This pinion sits on the plain 2 mm shaft of a small brushless motor and drives two gear wheels, one on each side, in an amphibious robot's arm; it turns at up to 36,500 rpm, wet or dry, and a stalled motor loads it with 8.2 N mm. The wheels have 40 teeth of module 0.5, 20° pressure angle and −0.3 profile shift, with axes 12.30 mm from the shaft, and must turn 4.44 times slower. Counted from the underside of their teeth, which are 2.4 mm high, the shaft ends at −0.9 mm and the motor's face lies at 4.5 mm. The shop makes twenty a year.

A ratio of 4.44 to a 40-tooth wheel means nine teeth. So few would be cut thin at the root, so the profile is shifted by +0.3. That matches the wheels' −0.3 and keeps the nominal centres at 12.25 mm; the extra 0.05 mm is running clearance.

With a stalled motor and one wheel taking everything, the teeth see 8.2 / 2.25 = 3.6 N. Free-cutting brass carries that easily, doesn't rust, and hobs cleanly at this size.

The shaft is plain, so the pinion holds by its press fit: the bore is reamed to 1.98 mm. About 0.8 mm of brass is left between bore and tooth root. A length of 4.2 mm gives the fit its grip, overlaps the wheels by 0.9 mm at each end, and stops 1.2 mm short of the motor when the pinion is flush with the shaft's end. A lead-in on the motor's side starts it straight.

The part in CadQuery (millimetres):

```python
"""Motor pinion. z = 0 is its lower end, flush with the shaft's end and 0.9 mm below the underside of the wheels' teeth; the motor lies above."""

import math
import cadquery as cq

LEAD_IN = 0.3
MODULE = 0.5
PRESSURE_ANGLE = 20
SHIFT = 0.3
MOTOR_TEETH = 9
MOTOR_PINION_H = 4.2
MOTOR_PINION_BORE = 1.98


def polar(r, degrees):
    return r * math.cos(math.radians(degrees)), r * math.sin(math.radians(degrees))


def tip_diameter(count, shift=0):
    return MODULE * (count + 2 + 2 * shift)


def teeth(count, shift=0):
    """An involute gear's outline, with a tooth on +x."""
    alpha, pitch = math.radians(PRESSURE_ANGLE), MODULE * count / 2
    base, tip = pitch * math.cos(alpha), tip_diameter(count, shift) / 2
    root = tip - 2.25 * MODULE
    middle = (base + tip) / 2

    def half(r):
        a = math.acos(base / r)
        thick = MODULE * (math.pi / 2 + 2 * shift * math.tan(alpha))
        return math.degrees(thick / (2 * pitch) + math.tan(alpha) - alpha - math.tan(a) + a)

    outline = cq.Workplane("XY").moveTo(*polar(root, -half(base)))
    for k in range(count):
        at = 360 * k / count
        outline = (
            outline
            .lineTo(*polar(base, at - half(base)))
            .threePointArc(polar(middle, at - half(middle)), polar(tip, at - half(tip)))
            .threePointArc(polar(tip, at), polar(tip, at + half(tip)))
            .threePointArc(polar(middle, at + half(middle)), polar(base, at + half(base)))
            .lineTo(*polar(root, at + half(base)))
            .threePointArc(polar(root, at + 180 / count), polar(root, at + 360 / count - half(base)))
        )
    return outline.close()


pinion = (
    teeth(MOTOR_TEETH, SHIFT)
    .extrude(MOTOR_PINION_H)
    .faces(">Z")
    .workplane(origin=(0, 0, MOTOR_PINION_H))
    .cskHole(MOTOR_PINION_BORE, MOTOR_PINION_BORE + 2 * LEAD_IN, 90)
)

result = pinion
```
